Between a marine diesel's clutch and a waterjet shaft sits a rigid coupling. Its far end also serves as the running face for the thrust bearing's oil seal.

Taking the clutch's flange face as zero:
- The clutch flange is 130 mm across, with four M12 threads on a 100 mm circle. Its pilot is a ring 55.95 mm across, 40 mm inside and 5 mm long.
- The shaft is 40 mm, with a 12 × 8 × 70 mm key that stands 3 mm out of it.
- An M12 socket screw with a 12 mm head, over a washer 48 mm across and 8 mm thick, pulls the coupling along the shaft. Its end must press on the bearing's inner ring at 100 mm.
- The seal is 58 × 72 × 8 mm and lies between 86 and 94 mm. It is fitted before the coupling.
- 460 N m steady, 520 N m peak, at 3,800 rpm.
- Damp, salty air; 24 a year.

A seal lip needs a hard-wearing face that does not rust. The coupling is turned from stainless 316 bar and its nose is plunge ground to 58 mm. That settles the rust, but bare 316 is too soft: the lip runs at 11.5 m/s, which calls for about 55 HRC, and 316 stays under 20 HRC. So the nose is hard chromed, which gives it over 60 HRC. It is first ground to 57.8 mm, taper and all, then plated with the rest of the coupling masked, and plunge ground back to 58 mm, which leaves 0.1 mm of chrome. The model below shows the nose at its finished size. The nose starts at 83 mm. Its last 5 mm taper by 1.8 mm in radius, about 20°, to open the lip as the coupling slides in.

The front has a recess 56 mm across and 22 mm deep. It centres the clutch's pilot and hides the washer and screw head, which need 20 mm. The flange is 14 mm thick with four 13.5 mm holes.

The broached keyway runs through the 40 mm bore. At 520 N m the key pushes with 26 kN on 58 × 3 mm of its side, or 149 MPa. That is below the steel's yield of about 205 MPa, but it is the tightest point. The hub is 70 mm across, which leaves 11.7 mm over the keyway; under the nose 5.7 mm remain, and 3.9 mm at the end of its taper. These are taken over the middle of the keyway; its corners reach out to a radius of 24.1 mm, so the least wall, at the end of the taper, is 3.1 mm. The walls under the nose and its taper include the 0.1 mm of chrome.

CAD program (build123d, mm):

```python
"""Coupling. z = 0 is the face that bolts to the clutch. The thrust bearing's oil seal runs on its nose, which is drawn as ground after hard chroming."""

import math
from build123d import *

SHAFT_D = 40
KEY = (12, 8, 70)
CAP_SEAL = (58, 72, 8)
COUPLING_L, COUPLING_D, COUPLING_BOLT_R, COUPLING_RECESS, COUPLING_PILOT, COUPLING_NOSE_L = 100, 130, 50, 22, 56, 17
CLEAR = {3: 3.2, 6: 6.6, 8: 9, 10: 11, 12: 13.5, 16: 17.5}


def sin(angle):
    return math.sin(math.radians(angle))


def cos(angle):
    return math.cos(math.radians(angle))


def polar(r, angle, centre=(0, 0)):
    return centre[0] + r * cos(angle), centre[1] + r * sin(angle)


def circle_of(r, count, start=0):
    return [polar(r, start + 360 * k / count) for k in range(count)]


def polygon(points, radii=None):
    """A face through points; radii gives the corners that are rounded, by their number."""
    face = Face(Wire.make_polygon([(*p, 0) for p in points]))
    face = face if face.normal_at().Z > 0 else -face
    for k, radius in (radii or {}).items():
        face = face.fillet_2d(radius, [face.vertices().sort_by_distance((*points[k], 0))[0]])
    return face


def rectangle(x0, x1, y0, y1, radius=0):
    return polygon([(x0, y0), (x1, y0), (x1, y1), (x0, y1)], dict.fromkeys(range(4), radius) if radius else None)


def half_section(profile, radii=None):
    """The sketch of a turned shape, from (radius, z) points."""
    return Plane.XZ * polygon(profile, radii)


def block(x, y, z, radius=0, mode=Mode.ADD):
    """A block between the pairs x, y and z, with round upright edges."""
    extrude(Plane.XY.offset(z[0]) * rectangle(*x, *y, radius), z[1] - z[0], mode=mode)


def barrel(diameter, start, end, mode=Mode.ADD):
    """A cylinder from one point to another."""
    way = Vector(end) - Vector(start)
    add(Solid.make_cylinder(diameter / 2, way.length, Plane(start, z_dir=way)), mode=mode)


def bores(points, diameter, z0, z1):
    for x, y in points:
        barrel(diameter, (x, y, z0), (x, y, z1), Mode.SUBTRACT)


COUPLING_BOLTS = circle_of(COUPLING_BOLT_R, 4, 45)
HUB_KEYWAY = SHAFT_D / 2 + 3.3
HUB_KEYWAY_W = KEY[0] + 0.1
SLEEVE_LEAD = (1.8, 5)


def keyed_bore(z0, z1):
    """The 40 bore with its keyway to DIN 6885, a D10 sliding fit, in the part at hand."""
    bores([(0, 0)], SHAFT_D, z0, z1)
    block((0, HUB_KEYWAY), (-HUB_KEYWAY_W / 2, HUB_KEYWAY_W / 2), (z0, z1), mode=Mode.SUBTRACT)


stock = 0

rim, hub, nose, pilot, (rise, lead) = COUPLING_D / 2, 35, CAP_SEAL[0] / 2, COUPLING_PILOT / 2, SLEEVE_LEAD
with BuildPart() as coupling:
    revolve(half_section([(0, COUPLING_RECESS), (pilot, COUPLING_RECESS), (pilot, 1), (pilot + 1, 0), (rim - 1, 0), (rim, 1), (rim, 13), (rim - 1, 14), (hub, 14),
                          (hub, COUPLING_L - 23), (nose + stock, COUPLING_L - COUPLING_NOSE_L - stock), (nose + stock, COUPLING_L - lead * (1 + stock / rise)),
                          (nose - rise, COUPLING_L), (0, COUPLING_L)]), Axis.Z)
    keyed_bore(0, COUPLING_L)
    bores(COUPLING_BOLTS, CLEAR[12], 0, 14)

result = coupling.part
```
